Three small plastic ball deflectors are pressed into the underside of a carriage, and the balls inside push them outward. Your part holds them in.

Datum: the seat on the carriage's underside, with its centre as origin. The deflectors' heads are 3.6 mm long and 7.4 wide, at 4 mm pitch along the carriage. They stand 0.04 mm proud of the seat, so that they stay under pressure. The seat is a pocket 23.4 x 8.4 mm and 1.1 deep, with 2.2 mm corners and an M2 thread 9 mm each side of the centre.

Below runs a rail with a gutter 9 mm wide, its floor 2.7 mm under the seat. The pan heads of the M2 screws are 4 mm across and 1.6 high, and must not touch it. There is grease everywhere. We need 12,000 a year.

Height decides this one. Under the seat there are 2.7 mm, and the screw heads take 1.6. A sheet of 0.8 mm leaves 0.3 mm of running clearance and sits 0.3 mm inside the pocket.

It must also be stiff enough to press. Between screws 18 mm apart, an 8 mm strip of 0.8 mm steel needs about 24 N to bow by 0.04 mm, so the heads stay firmly down. At half the thickness it would be an eighth of that, about 3 N.

The outline is a plain rectangle, 23 x 8 mm with 2 mm corners, 0.2 mm clear of the pocket all round. Two 2.2 mm holes take the screws. With no bends, it is pierced and blanked from DC01 strip, tumbled to take off the burr, which would otherwise lift it off its seat, and blackened.

The model, in CadQuery:

```python
"""Deflector cover. Holds the deflectors in against the balls' push.

z = 0 is its lower face, toward the rail; the carriage's seat is at z = 0.8.
"""

import cadquery as cq

CLEAR = {2: 2.2, 2.5: 2.9, 3: 3.4}  # clearance holes for M2, M2.5 and M3 screws
COVER = (23, 8)
COVER_T = 0.8
COVER_R = 2
COVER_SCREW_X = 9

cover = (
    cq.Workplane("XY")
    .rect(*COVER)
    .extrude(COVER_T)
    .edges("|Z")
    .fillet(COVER_R)
    .faces(">Z")
    .workplane(origin=(0, 0, COVER_T))
    .rarray(2 * COVER_SCREW_X, 1, 2, 1)
    .hole(CLEAR[2])
)

result = cover
```
